We need six of these a year: the fixed housing in which a robot's wheel shaft, or the swivel of its caster, turns. Measure outward from the outer face of the plate that carries it. The plate is up to 10 mm thick, with a 70 mm hole and six M6 threads on a 90 mm circle. The shaft holds two 6205 bearings (52 mm across, 15 mm wide) from −8 to 7 mm and from 37 to 52 mm, pressed on the shaft. Beyond them a 32 mm collar runs in a 32 × 47 × 7 lip seal, and the wheel hub begins at 64 mm. Behind the plate, gear teeth begin at −22 mm. The wheel loads the shaft with 1.6 kN across it, 89 mm out, plus 84 N m of tilt. It works in mud and rain, and the shaft must come out for new bearings.

Both bearings and the seal must share one axis, so everything that matters is turned in one chucking from 6061 bar: spigot, flange face, bearing bore and seal seat.

The rings are tight on the shaft, so they slide in the housing, in a bore of 52 mm H7. A shoulder at 52 mm stops the outer bearing, and its 47 mm bore is also the seal's seat. At the other end a circlip groove holds the inner bearing, so with gear and hub off the shaft comes out after one clip.

The spigot runs 15 mm back from the flange, through the plate and 5 mm beyond, to make room for that groove; the wall there is still 7.5 mm. The body ends at 62 mm, 2 mm short of the hub.

The 110 mm flange is 10 mm thick. Wheel load and tilt, 142 + 84 = 226 N m, pull the most loaded of the six screws with about 1.7 kN, little for M6.

The part in CadQuery (millimetres):

```python
"""Axle housing. z runs outward, and the outer face of the plate is at z = 10: take 10 off a z to get the brief's measure."""

import cadquery as cq

CLEAR = {3: 3.4, 4: 4.5, 5: 5.5, 6: 6.6, 8: 9, 10: 11}
EDGE = 0.5                                      # lead-in chamfer

BEARING_D = 52
BEARING_W = 15
BEARING_Z = [2, 47]
SEAL_D = 47
CLIP_D = 55
CLIP_GROOVE = 2.15
CLIP_Z = BEARING_Z[0] - 0.1
PLATE_T, SPIGOT_D, HOUSING_FLANGE, HOUSING_ENDS = 10, 70, 110, (-5, 72)
FIT = 0.04                                      # play of pilots and sliding seats, off the shaft
BEARING_SEAT = BEARING_D + 0.015                # H7: the outer rings bear a standing load, and slide


def steps(z0, *seats):
    """The (r, z) line of stepped diameters, each given as (d, end)."""
    line = []
    for d, z1 in seats:
        line += [(d / 2, z0), (d / 2, z1)]
        z0 = z1
    return line


outside = steps(HOUSING_ENDS[0], (SPIGOT_D - FIT, PLATE_T), (HOUSING_FLANGE, 2 * PLATE_T), (SPIGOT_D, HOUSING_ENDS[1]))
inside = steps(HOUSING_ENDS[0], (BEARING_SEAT, BEARING_Z[1] + BEARING_W), (SEAL_D, HOUSING_ENDS[1]))

housing = (
    cq.Workplane("XZ")
    .polyline(outside + inside[::-1])
    .close()
    .revolve(360, (0, 0, 0), (0, 1, 0))
)

# End faces, flange rim and the shoulder behind the bearing
housing = housing.faces("<Z or >Z").edges().chamfer(EDGE)
housing = housing.edges("%CIRCLE").edges(cq.selectors.RadiusNthSelector(-1)).chamfer(EDGE)
housing = housing.edges("%CIRCLE").edges(cq.selectors.RadiusNthSelector(0)).edges("<Z").chamfer(EDGE)

clip_groove = (
    cq.Workplane("XY", origin=(0, 0, CLIP_Z))
    .circle(CLIP_D / 2)
    .extrude(-CLIP_GROOVE)
)
screw_holes = (
    cq.Workplane("XY", origin=(0, 0, 2 * PLATE_T))
    .polarArray(90 / 2, 30, 360, 6)
    .circle(CLEAR[6] / 2)
    .extrude(-PLATE_T)
)

result = housing.cut(clip_groove).cut(screw_holes)
```
